Close the underside of a surveillance aircraft's fuselage from x 70 to x 1950 mm (x aft from a point 24 mm ahead of the nose cap's tip, z up from the ground). It meets the upper shell at z 440; a nose cap 120 wide and down to z 388; and a tail boom 168 wide, from z 397 to 589. Inside, a floor 349 wide lies at z 350 near x 900, and another, 210 wide, at z 314 from x 1058 to 1547. Through the belly pass a camera turret of 116 diameter (x 150), a 32 steering spindle (x 255), a 110 window (x 865), a 140 × 200 landing-gear plate (x 1395) and 4 mm brake cables (x 1295, y ±118). Four 6 mm static ports sit at x 940 and 970, z 400; a 6 mm vent at x 1090, y 135. The tail pushes with 480 N, 1.54 m behind the boom joint. Ten a year.

A shell 1.88 m long at ten a year has to come off a cheap tool, so it is ABS sheet formed over a male one. The body is widest at the parting, and its sides lean in by 3° below it, so the shell lifts straight off.

The wall is 4 mm. Closed by the upper shell, the section at the boom is 168 × 192 mm, and the tail's 740 N m stresses it to about 5 MPa.

All openings are routed or drilled after forming. The turret and the spindle get 3 mm all round because both move. The gear plate gets 1 mm, so it does not bear on the shell's edge at landing. The window fits with 0.1 mm for glue. The cable holes are 14 mm, which lets a cable leave at a slant. Ports and vent have 6.2 mm holes. The edges stop 0.08 mm short of each joint's plane for the glue line.

The part in build123d (millimetres):

```python
"""Pod bottom."""

import math
from functools import cache
from build123d import *

GLUE = 0.1
SEAM = 0.08
SHELL = 4
POD_FROM = 70
POD_TO = 1950
BOOM_TO = 3720
POD_MID = 440  # the pod's parting and widest line
DRAFT = 3  # the pod's halves leave their tools up and down, the boom's sideways
HULL = [  # x, half width, bottom, top, widest line, fullness above, fullness below
    (POD_FROM, 60, 388, 494, POD_MID, 2.1, 2.1),
    (120, 90, 364, 533, POD_MID, 2.1, 2.2),
    (220, 130, 336, 578, POD_MID, 2.2, 2.6),
    (330, 156, 319, 606, POD_MID, 2.3, 3.0),
    (470, 176, 307, 623, POD_MID, 2.5, 3.5),
    (670, 187, 301, 628, POD_MID, 2.8, 4.0),
    (900, 190, 300, 626, POD_MID, 3.2, 4.4),
    (1160, 190, 300, 619, POD_MID, 3.8, 4.5),
    (1400, 190, 300, 607, POD_MID, 4.4, 4.5),
    (1550, 182, 305, 598, POD_MID, 4.5, 4.5),
    (1700, 146, 335, 592, POD_MID, 4.5, 4.2),
    (1830, 106, 377, 590, POD_MID, 4.5, 3.6),
    (POD_TO, 84, 397, 589, POD_MID, 4.5, 3.2),
    (2250, 73, 408, 579, 458, 4.5, 3.4),
    (2650, 63, 420, 563, 477, 4.5, 3.8),
    (3100, 55, 437, 546, 491, 4.5, 4.2),
    (3300, 54, 444, 552, 497, 4.5, 4.4),
    (3550, 54, 448, 557, 502, 4.5, 4.5),
    (BOOM_TO, 51, 451, 556, 503, 4.5, 4.5),
]
STATIC_X, STATIC_Z, STATIC_D = (940, 970), 400, 6.2  # each autopilot has a port on both flanks, where the pod is straight
LEG_X = 1395
STEER_X = 255
BRAKE_EXIT = (1295, 118)
GEAR_PLATE = (140, 200)
TURRET_X = 150
TURRET_D = 116
WELL_X = 865
WELL_D = 110


def sin(angle):
    return math.sin(math.radians(angle))


def cos(angle):
    return math.cos(math.radians(angle))


def tan(angle):
    return math.tan(math.radians(angle))


def spaced(first, last, count):
    return [first + (last - first) * k / (count - 1) for k in range(count)]


def faired(rows, x):
    """The row at x, on a fair curve that passes through the given rows and never overshoots them."""
    rates = [[(v - u) / (b[0] - a[0]) for u, v in zip(a, b)] for a, b in zip(rows, rows[1:])]
    slopes = [rates[0], *([2 * p * q / (p + q) if p * q > 0 else 0 for p, q in zip(a, b)] for a, b in zip(rates, rates[1:])), rates[-1]]
    slopes[0] = [1.5 * p - 0.5 * q for p, q in zip(rates[0], slopes[1])]
    k = min(max(sum(row[0] <= x for row in rows) - 1, 0), len(rows) - 2)
    h = rows[k + 1][0] - rows[k][0]
    t = (x - rows[k][0]) / h
    return [(1 + 2 * t) * (1 - t) ** 2 * a + t * (1 - t) ** 2 * h * p + t * t * (3 - 2 * t) * b + t * t * (t - 1) * h * q
            for a, b, p, q in zip(rows[k], rows[k + 1], slopes[k], slopes[k + 1])]


def curve(points):
    return Edge.make_spline([Vector(p) for p in points], parameters=list(range(len(points))))


def ring(*runs):
    """A closed wire: each run is a corner or a list of points on a curve, and straight lines join them."""
    runs = [[Vector(p) for p in run] if isinstance(run, list) else [Vector(run)] for run in runs]
    edges = []
    for run, after in zip(runs, runs[1:] + runs[:1]):
        if len(run) > 1:
            edges.append(curve(run))
        if (run[-1] - after[0]).length > 1e-5:
            edges.append(Edge.make_line(run[-1], after[0]))
    return Wire(edges)


def oval(angle, power):
    """A point of the unit superellipse."""
    reach = (abs(cos(angle)) ** power + abs(sin(angle)) ** power) ** (-1 / power)
    return reach * cos(angle), reach * sin(angle)


def hull_outside(x, angle):
    """The fuselage's surface at station x; angle 0 is the right side and 90 the top."""
    _, half, bottom, top, mid, above, below = faired(HULL, x)
    high, power = (top - mid, above) if sin(angle) >= 0 else (mid - bottom, below)
    u, v = oval(angle, power)
    sides, ridge = (tan(DRAFT) * min(max(1 - beyond / 250, 0), 1) ** 2 for beyond in (x - POD_TO, POD_TO - x))
    return Vector(x, u * (half - sides * high * abs(v)), mid + v * (high - ridge * half * abs(u)))


def hull_normal(x, angle):
    along, around = hull_outside(x + 0.5, angle) - hull_outside(x - 0.5, angle), hull_outside(x, angle + 0.01) - hull_outside(x, angle - 0.01)
    return around.cross(along).normalized()


def hull_point(x, angle, inset=0):
    """The same, inset square to the surface but kept in the station's plane."""
    normal = hull_normal(x, angle)
    across = Vector(0, normal.Y * (abs(cos(angle)) > 1e-9), normal.Z * (abs(sin(angle)) > 1e-9))
    return hull_outside(x, angle) - across * (inset / across.length ** 2)


def hull_arch(x, start, inset=0, sweep=180):
    return [hull_point(x, angle, inset) for angle in spaced(start, start + sweep, 25)]


def hull_spot(x, y, top=True, inset=0):
    """A place on the top or the belly, with z along the outward normal."""
    low, high = 0, 180
    for _ in range(30):
        angle = (low + high) / 2
        low, high = (angle, high) if hull_outside(x, angle if top else -angle).Y > y else (low, angle)
    angle = angle if top else -angle
    normal = hull_normal(x, angle)
    return Plane(hull_outside(x, angle) - normal * inset, z_dir=normal).location


def flank_spot(x, z):
    """A place on the right side, with z along the outward normal."""
    low, high = -90, 90
    for _ in range(30):
        angle = (low + high) / 2
        low, high = (angle, high) if hull_outside(x, angle).Z < z else (low, angle)
    return Plane(hull_outside(x, angle), z_dir=hull_normal(x, angle)).location


def hull_loft(first, last, section):
    """Lofted bay by bay, from row to row."""
    ends = [first, *(row[0] for row in HULL if first < row[0] < last), last]
    bays = [Solid.make_loft([section(x) for x in spaced(a, b, 5)]) for a, b in zip(ends, ends[1:])]
    return bays[0].fuse(*bays[1:], glue=True)


@cache
def hull_shell(first, last, start, outer=0, inner=SHELL, sweep=180):
    return hull_loft(first, last, lambda x: ring(hull_arch(x, start, outer, sweep), hull_arch(x, start, inner, sweep)[::-1]))


def mirrored(place):
    """The same place on the left side; its own y axis is turned round."""
    plane = Plane(place)
    return Plane(*(Vector(v.X, -v.Y, v.Z) for v in (plane.origin, plane.x_dir, plane.z_dir))).location


def both_flanks(stations, z):
    """Left and right at each station."""
    return [spot for x in stations for spot in (mirrored(flank_spot(x, z)), flank_spot(x, z))]


BREATHER_SPOT = hull_spot(1090, 135, top=False)
BREATHER_D = 6.2
STATIC_SPOTS = both_flanks(STATIC_X, STATIC_Z)


def belly_openings():
    with BuildSketch() as openings:  # turret, window, nose leg, gear plate, brake cables; their gaps drain and air the pod
        with Locations((WELL_X, 0)):
            Circle(WELL_D / 2 + GLUE)
        with Locations((TURRET_X, 0)):
            Circle(TURRET_D / 2 + 3)
        with Locations((STEER_X, 0)):
            Circle(19)
        with Locations((LEG_X, 0)):
            RectangleRounded(GEAR_PLATE[0] + 2, GEAR_PLATE[1] + 2, 9)
        with Locations(*[(BRAKE_EXIT[0], way * BRAKE_EXIT[1]) for way in (-1, 1)]):
            Circle(7)
    return openings.sketch


with BuildPart() as shell:
    add(hull_shell(POD_FROM + SEAM, POD_TO - SEAM, 180))
    split(bisect_by=Plane.XY.offset(POD_MID - SEAM), keep=Keep.BOTTOM)
    extrude(belly_openings(), amount=POD_MID, dir=(0, 0, 1), mode=Mode.SUBTRACT)
    for spots, d in (([BREATHER_SPOT], BREATHER_D), (STATIC_SPOTS, STATIC_D)):
        with Locations(*spots):
            Cylinder(d / 2, 4 * SHELL, mode=Mode.SUBTRACT)

result = shell.part
```
